Please design the spindle of a shaft-mounted optical encoder. It couples the code disc to the motor shaft. All distances run from the shoulder where the shaft's stub begins.

- Stub: 11.98 mm across, 18 mm long, with a flat whose middle is at 4 mm.
- Clamping collar: a ring round the spindle from 1 to 8 mm. Its M3 set screw, at 4 mm, must press on the shaft's flat.
- Bearings: two, 15 mm bore, from 8 to 13 and from 15 to 20 mm. Their inner rings are 17.9 mm outside.
- Code disc: glass, 18 mm bore, 1.5 mm thick, its seat at 22.5 mm. It is centred to 5 µm under a microscope while its adhesive sets.
- Turn-counting magnet: 6 mm across, 3 mm thick, on the axis, facing a circuit board at 29 mm.

It turns at 3,000 rpm with almost no load, near 100 °C; 3,000 pieces a year.

Everything here depends on one axis: stub, bearings and disc. So the spindle is turned from bar, with bore and bearing seat cut in one chucking. Stainless 303 cuts cleanly, doesn't rust and is practically non-magnetic, which suits the counting magnet.

The bore is 12 mm and 19 mm deep. It starts 1 mm behind the shoulder, so the stub ends 2 mm short of its floor and never bottoms. Outside, a 14.99 mm seat carries collar and bearings. The wall between is 1.5 mm, too thin for a useful thread. The set screw therefore threads into the collar and passes through a plain 3.4 mm hole to the flat.

A 17.5 mm step stops the inner ring without touching the rest of the bearing. Behind it a 28 mm flange, 1.5 mm thick, seats the disc. The disc's spigot is 17.8 mm, which leaves 0.1 mm all round to shift the disc while centring.

A pocket of 6.1 x 2.5 mm in the end holds the magnet, 1.5 mm from the board.

The model, in CadQuery:

```python
"""Encoder hub. The encoder's hollow spindle; the collar's set screw reaches the shaft through its wall.

z = 0 is the spindle's open end, 1 mm behind the shaft's shoulder, and z points to the code disc.
Stations such as CARRIER_AT count from the motor's mounting face, where the shoulder lies at 180.
"""

import cadquery as cq

CLEAR = {3: 3.4, 4: 4.5, 5: 5.5, 12: 13}
LEAD_IN = 0.5
STEP_END = 165.5
ENCODER_BEARING = (15, 24, 5, 17.9)
RING_PLAY = 0.01
SLEEVE_EDGE = 0.3
STUB_D = 12
CAP_H = 14
POST_L = 8
LEAF_T = 0.5
LEAF_AT = STEP_END + CAP_H + POST_L
ENCODER_AT = LEAF_AT + LEAF_T
ENCODER_SHOULDER = (22, 2)
BEARING_SPAN = 2 * ENCODER_BEARING[2] + ENCODER_SHOULDER[1]
CODE_BORE = 18
CODE_AT = 202.5
CODE_PLAY = 0.2
CARRIER_AT, CARRIER_FLANGE_D, CARRIER_FLANGE_T, CARRIER_L, CARRIER_DEPTH, SET_SCREW_AT = 181, 28, 1.5, 26, 19, 184
RACE_SHOULDER_D = 17.5
COUNT_MAGNET_D = 6
COUNT_POCKET = 2.5


def section(points):
    """Half section of a turned shape, from (diameter, z) points."""
    return cq.Workplane("XZ").polyline([(d / 2, z) for d, z in points]).close()


CODE_SEAT, SPINDLE_D, SPINDLE_END = CODE_AT - CARRIER_AT, ENCODER_BEARING[0] - RING_PLAY, ENCODER_AT + BEARING_SPAN - CARRIER_AT
CARRIER_FRONT = [(SPINDLE_D - 2 * SLEEVE_EDGE, 0), (SPINDLE_D, SLEEVE_EDGE), (SPINDLE_D, SPINDLE_END), (RACE_SHOULDER_D, SPINDLE_END),
                 (RACE_SHOULDER_D, CODE_SEAT - CARRIER_FLANGE_T), (CARRIER_FLANGE_D, CODE_SEAT - CARRIER_FLANGE_T)]
CARRIER_REAR = [(CARRIER_FLANGE_D, CODE_SEAT), (CODE_BORE - CODE_PLAY, CODE_SEAT), (CODE_BORE - CODE_PLAY, CARRIER_L - LEAD_IN), (CODE_BORE - CODE_PLAY - 2 * LEAD_IN, CARRIER_L)]

inside = [(COUNT_MAGNET_D + 0.1, CARRIER_L), (COUNT_MAGNET_D + 0.1, CARRIER_L - COUNT_POCKET), (0, CARRIER_L - COUNT_POCKET), (0, CARRIER_DEPTH), (STUB_D, CARRIER_DEPTH), (STUB_D, LEAD_IN), (STUB_D + 2 * LEAD_IN, 0)]
hub = section(CARRIER_FRONT + CARRIER_REAR + inside).revolve(360, (0, 0), (0, 1))
set_screw_hole = (
    cq.Workplane("XZ", origin=(0, 0, SET_SCREW_AT - CARRIER_AT))
    .circle(CLEAR[3] / 2)
    .extrude(-SPINDLE_D)
)

result = hub.cut(set_screw_hole)
```
